The round end of a robot's wrist joint is opened to reach its circuit board, so it needs a removable, tidy cover. Datum: joint axis, with z = 0 on the tops of three posts and z pointing outward.

- Posts: M3 threads on a 45 mm circle at 60°, 180° and 300° from +x, for M3 × 6 cap screws.
- Board, plugs and cables all stay below z = 0.
- The housing is 86 mm outside with a 4 mm wall. Its rim is a plane tilted 15°, which crosses the axis at z = −20.6 and rises toward +x.
- A soft seal needs a 2 mm gap at the rim.
- People work near the arm: no sharp edges or standing screw heads.
- Make 90 a year, for indoor use.

At 90 a year a mould isn't repaid. I print the cap in PA12 powder, then smooth and paint it.

It continues the housing's 86 mm outside and ends in a 2 mm crown with a 10 mm outer radius. The side wall is 3.5 mm, which gives the seal a broad face. Cut parallel to the housing's rim with the 2 mm gap, the skirt is about 14 mm deep at +x and 37 mm at −x.

Three 9 mm bosses reach down from the crown to the posts, so the posts set the cap's height and the seal isn't crushed. Each boss keeps 2 mm of nylon under the screw's head, which leaves 4 mm of thread in the post. The crown's top lies at z = 6.9, so the 3 mm heads sit 1.9 mm below the surface.

The part in build123d (millimetres):

```python
"""Small cap. Here z = 0 lies on the housing's far end; the posts' tops, which are the brief's z = 0, lie at z = 105.1."""

import math
from dataclasses import dataclass
from types import SimpleNamespace
from build123d import *

X = Vector(1, 0, 0)
Z = Vector(0, 0, 1)
ON_BASE = (Align.CENTER, Align.CENTER, Align.MIN)
HANGING = (Align.CENTER, Align.CENTER, Align.MAX)
CLEARANCE = {3: 3.4, 4: 4.5, 5: 5.5, 6: 6.6, 8: 9}
COUNTERBORE = {3: 6.5, 4: 8, 5: 10, 6: 11, 8: 15}
DRILL_POINT = 0.3  # length of a 118 degree point, in diameters
CLAMP = 0.1  # a bearing stands so far out of its seat, so that its cover presses on the ring


@dataclass(frozen=True)
class Holes:
    """Like holes. Each spot is a mouth, with its z pointing out of the material."""

    spots: list
    d: float
    depth: float
    tap: int = 0
    thread: float = 0
    sink: float = 0
    head: tuple = ()
    reamed: bool = False

    @property
    def seats(self):
        """Where the screws' heads bear."""
        return [spot * Pos(0, 0, -self.head[1]) if self.head else spot for spot in self.spots]


def facing(way, points):
    return [Plane(point, z_dir=way).location for point in points]


def plan(points, z, way=Z):
    return facing(way, [(x, y, z) for x, y in points])


def circle_of(diameter, count, start=0):
    turns = [math.radians(start + k * 360 / count) for k in range(count)]
    return [(diameter / 2 * math.cos(a), diameter / 2 * math.sin(a)) for a in turns]


def counterbored(spots, m, wall, depth):
    return Holes(spots, CLEARANCE[m], wall + 0.5, head=(COUNTERBORE[m], depth))


def outline(points):
    """A sketch through points (x, y), or (x, y, corner radius)."""
    with BuildSketch() as sketch:
        Polygon(*[tuple(p[:2]) for p in points], align=None)
        for x, y, radius in (p for p in points if len(p) == 3):
            fillet(sketch.vertices().sort_by_distance((x, y, 0))[0], radius)
    return sketch.sketch


def drill(*patterns):
    """Cuts holes in the part that is being built. Threads are plain, at the major diameter."""
    for holes in patterns:
        r = holes.d / 2
        wall = [(r, -holes.depth), (0, -holes.depth - DRILL_POINT * holes.d)]
        if holes.tap:
            wall = [(holes.tap / 2, 0), (holes.tap / 2, -holes.thread), (r, -holes.thread), *wall]
        elif holes.sink:
            wall = [(holes.sink / 2, 0), (r, r - holes.sink / 2), *wall]
        elif holes.head:
            wall = [(holes.head[0] / 2, 0), (holes.head[0] / 2, -holes.head[1]), (r, -holes.head[1]), *wall]
        else:
            wall = [(r, 0), *wall]
        tool = Solid.revolve(Face(Wire.make_polygon([(x, 0, z) for x, z in [(0, 0), *wall]])), 360, Axis.Z)
        with Locations(*holes.spots):
            add(tool, mode=Mode.SUBTRACT)


def posts(spots, d, depth, mode=Mode.ADD):
    """Cylinders that hang from the spots, in the part that is being built."""
    with Locations(*spots):
        Cylinder(d / 2, depth, align=HANGING, mode=mode)


CAP_SLANT = 15
GASKET_GAP = 2
BOARD_T = 1.6
POWER_SOCKET_L, MOTOR_SOCKET_L, SIGNAL_SOCKET_L, BRAKE_SOCKET_L = 13, 14, 6.5, 4.5  # from their pins to their mouths; all lie flat on the driver board
MOTOR_PLUG = 240
POST_TURN = 60


def joint_sizes(**given):
    """Adds the stations along the axis that follow from the bought parts' sizes."""
    j = SimpleNamespace(**given)
    j.z_recess = j.plate_t + CLAMP  # under the outer plate
    j.z_cross = j.plate_t + j.cross[2]  # behind the crossed roller bearing
    j.z_cup = j.z_cross + j.inner_t  # the flexspline's boss
    j.z_gear = j.z_cup + j.cup_reach  # the circular spline's seat
    j.z_plate = j.z_gear + j.gear_w  # the motor plate
    j.z_flange = j.z_plate + j.flange_t  # the motor housing's flange
    j.z_front = j.z_flange - 1 + j.ball[2]  # behind the front motor bearing
    j.z_stack = j.z_front + j.rotor_gap
    j.z_rear = j.z_stack + j.stack + j.winding + 1  # the rear motor bearing
    j.z_brake = j.z_rear + j.ball[2] + 1.5
    j.z_board = j.z_brake + j.brake_h + j.post_h
    j.z_rings = j.z_board - 1.5  # the encoder rings' faces
    j.z_shaft = j.z_rings - j.ring_t - 0.3
    j.z_spigot = -j.gap - j.spigot_l
    j.z_dish = -j.gap - 2
    j.bore = j.od - 2 * j.wall
    j.journal = j.guide_bush[0] - 0.04  # of the cable tube
    j.r_winding = (j.stator[0] + 3 + j.stator[1] - 2 * j.rim) / 4  # where the motor's leads come out
    edge = j.board[0] / 2
    j.sockets = {  # where each lies round the driver board, and the radii of its pins and its mouth
        name: SimpleNamespace(turn=turn, pins=pins, mouth=pins + length) for name, turn, pins, length in (
            ("port power", -30, j.plug_r, POWER_SOCKET_L), ("port control", 25, edge - 17, SIGNAL_SOCKET_L), ("tube control", 95, edge - 8, -SIGNAL_SOCKET_L),
            ("tube power", 150, edge - 5, -POWER_SOCKET_L), ("motor", MOTOR_PLUG, j.plug_r, MOTOR_SOCKET_L), ("brake", 280, edge - 7, BRAKE_SOCKET_L))}
    j.r_key = (j.port_od + j.spigot) / 4  # the dowel that clocks a spigot in its socket
    j.slant = Plane((0, 0, j.z_rim), x_dir=(math.cos(math.radians(CAP_SLANT)), 0, math.sin(math.radians(CAP_SLANT))), z_dir=(-math.sin(math.radians(CAP_SLANT)), 0, math.cos(math.radians(CAP_SLANT))))
    j.port = Plane((j.port_x, 0, j.port_z), x_dir=Z, z_dir=-X)
    return j


LARGE = joint_sizes(
    name="Large", od=124, wall=4.5, port_od=112, port_x=74, port_z=62, blend=3, z_rim=113.5, z_top=150, cap_r=14, cap_wall=2.5,
    spigot=100, spigot_l=12, slip=0.07, gap=4, port_m=4, port_screws=8, port_screw_l=12, key=(3, 8),
    cross=(60, 90, 13), rollers=(74.2, 4.9), plate_od=112, plate_t=5, plate_m=4, plate_screw_l=12, inner_t=3.2, out_seal=(68, 76, 4),
    gear_od=110, gear_w=14, gear_pcd=100, gear_m=5, gear_screw_l=35, teeth_d=81.28, cup_reach=23.8, cup_boss=(52, 6.8), cup_bore=26, cup_pcd=40, cup_m=8, cup_screw_l=25, cup_dowel=(8, 20), cup_room=83,
    flange_t=5, ball=(25, 37, 7), race=28.8, in_seal=(28, 35, 3), shaft_bore=21, flat=0.8, tube=(19.05, 2.1), guide_bush=(18, 22), ring_seat=17, v_ring=(27, 6),
    stator=(63, 85), stack=23, winding=5.5, rim=2.2, rotor_bore=51, rotor_gap=3, sleeve_od=90, lead_slot=(18, 31),
    brake_od=86, brake_h=14, brake_hub=34, brake_pcd=63, brake_screw_l=20, post_h=8, cap_post_h=10, ring_t=3, rings=(30, 44), tracks=(11.2, 13.8, 17.2, 20.4), board=(96, 18), plug_r=14, bus_d=2.8, lead_d=2.2)
SMALL = joint_sizes(
    name="Small", od=86, wall=4, port_od=80, port_x=50, port_z=50, blend=2, z_rim=84.5, z_top=112, cap_r=10, cap_wall=2,
    spigot=70, spigot_l=10, slip=0.06, gap=3, port_m=3, port_screws=6, port_screw_l=10, key=(2, 6),
    cross=(30, 55, 10), rollers=(42.1, 3.8), plate_od=72, plate_t=4, plate_m=3, plate_screw_l=10, inner_t=2.7, out_seal=(38, 45, 3),
    gear_od=70, gear_w=7.5, gear_pcd=62, gear_m=3, gear_screw_l=25, teeth_d=50.8, cup_reach=21.3, cup_boss=(32, 4.3), cup_bore=16, cup_pcd=24, cup_m=4, cup_screw_l=16, cup_dowel=(4, 14), cup_room=52,
    flange_t=4.5, ball=(17, 26, 5), race=19.9, in_seal=(19, 24, 2.5), shaft_bore=13.5, flat=0.7, tube=(12.7, 1.65), guide_bush=(12, 14), ring_seat=11.2, v_ring=(18.7, 4.5),
    stator=(35, 50), stack=14, winding=4, rim=1.6, rotor_bore=26, rotor_gap=2, sleeve_od=55, lead_slot=(16, 17),
    brake_od=52, brake_h=10, brake_hub=24, brake_pcd=45, brake_screw_l=16, post_h=6, cap_post_h=6, ring_t=1.7, rings=(21, 34), tracks=(7.6, 9.8, 12.6, 15.6), board=(66, 11), plug_r=9.5, bus_d=2.2, lead_d=1.7)
LARGE.link, SMALL.link = (101.6, 3.175), (76.2, 3.175)  # the link tubes' diameter and wall
LARGE.link_seat, SMALL.link_seat = 96, 70.5  # bored in their ends
LARGE.link_pin, SMALL.link_pin = -X, X  # where the pin lies in a link end
LARGE.sleeve_screw, SMALL.sleeve_screw = 55, -55  # degrees from the duct
j = SMALL

low, floor = j.z_rim - j.od / 2, j.z_board + BOARD_T + j.cap_post_h
rim = j.slant.offset(GASKET_GAP)
with BuildPart() as part:
    with Locations((0, 0, low)):
        Cylinder(j.od / 2, j.z_top - low, align=ON_BASE)
    fillet(part.edges().sort_by(Axis.Z)[-1], j.cap_r)
    hollow = outline([(0, low), (j.od / 2 - j.wall + 0.5, low), (j.od / 2 - j.wall + 0.5, j.z_top - j.cap_wall, j.cap_r - j.wall), (0, j.z_top - j.cap_wall)])
    revolve(Plane.XZ * hollow, Axis.Z, mode=Mode.SUBTRACT)
    split(bisect_by=rim)
    mouths = plan(circle_of(j.brake_pcd, 3, POST_TURN), j.z_top)
    posts([mouth * Pos(0, 0, -1) for mouth in mouths], 9, j.z_top - 1 - floor)
    drill(counterbored(mouths, 3, j.z_top - floor, j.z_top - floor - 2))

result = part.part
```
